In an air pressure regulator, a knob turns this part, and a nut that cannot turn then moves down and compresses the main spring. A clockwise turn, seen from above, must raise the pressure.

Heights count from the underside of the plastic housing's top, against which the spring's force is borne.

- Housing: a 12.2 mm hole in the top. The hexagonal room below it is 15.5 mm across flats.
- Knob: a square hole of 6.7 mm with its corners cut to 8.7 mm diameter, from 0.5 to 4 mm up. The knob lifts by 2.5 mm, stays engaged, and must then be stopped by an M4 screw's head.
- Nut: 6 mm long, M6 with 1 mm pitch, put on from below. It must stop at 2 mm and at 15 mm down.
- Load: 320 N upward from the nut, and about 0.4 N m from the hand.
- Greased once; the air here is that of the workshop.
- Quantity: 4,000 a year.

The part is round except for its drive, so I turn it from free-cutting steel, mill the square and zinc plate it. The thread is left-handed: the screw stays at its height, so a clockwise turn drives the nut down.

A 14.5 mm collar bears under the housing's top and still enters the 15.5 mm hexagon. Around the 12.2 mm hole it has 48 mm² of contact, so 320 N presses on the plastic with 320 / 48 = 6.7 MPa. The collar is 2 mm thick, and its underside is the nut's upper stop.

The drive is 6.5 mm square, with corners turned to 8.5 mm. It is also 6.5 mm long: the knob's hole ends at 4 mm and lifts by 2.5 mm, so a head on the end face stops it there. An M4 thread in that end takes the screw.

The shank ends 15 mm down. An M3 thread in its tip holds a washer as the lower stop, which is fitted after the nut. A relief under the collar lets the threading tool run out.

The part in CadQuery (millimetres):

```python
"""Adjusting screw. M6 left hand, so that a clockwise turn drives the nut down from the collar to a washer on the tip; z = 0 bears under the housing's top."""

import cadquery as cq

RUN_OUT = 2
DRIVE_D = 8.5
DRIVE_FLATS = 6.5
DRIVE_L = 6.5
DRIVE_TAPPED = 6
SET_THREAD, SET_PITCH, SET_L, SET_COLLAR_D, SET_COLLAR_T, SET_TAPPED = 6, 1, 15, 14.5, 2, 6.5


def threaded(d, pitch, tip, shoulder):
    """The corners of an outside thread, from its chamfered tip to the relief at its shoulder."""
    way, lead = 1 if shoulder > tip else -1, round(0.7 * pitch, 1)
    end = shoulder - way * round(RUN_OUT * pitch, 1)
    return [(d / 2 - lead, tip), (d / 2, tip + way * lead), (d / 2, end), (d / 2 - lead, end), (d / 2 - lead, shoulder)]


collar = SET_COLLAR_D / 2

drive = (
    cq.Workplane("XY")
    .circle(DRIVE_D / 2)
    .extrude(DRIVE_L)
    .faces(">Z")
    .edges()
    .chamfer(0.3)
    .intersect(cq.Workplane("XY").rect(DRIVE_FLATS, DRIVE_FLATS).extrude(DRIVE_L))
)

screw = (
    cq.Workplane("XZ")
    .polyline([(0, -SET_L), *threaded(SET_THREAD, SET_PITCH, -SET_L, -SET_COLLAR_T), (collar, -SET_COLLAR_T), (collar, 0), (0, 0)])
    .close()
    .revolve(360, (0, 0, 0), (0, 1, 0))
)

result = (
    screw.union(drive)
    .faces(">Z").workplane().hole(4, DRIVE_TAPPED)  # M4
    .faces("<Z").workplane().hole(3, SET_TAPPED)  # M3
)
```
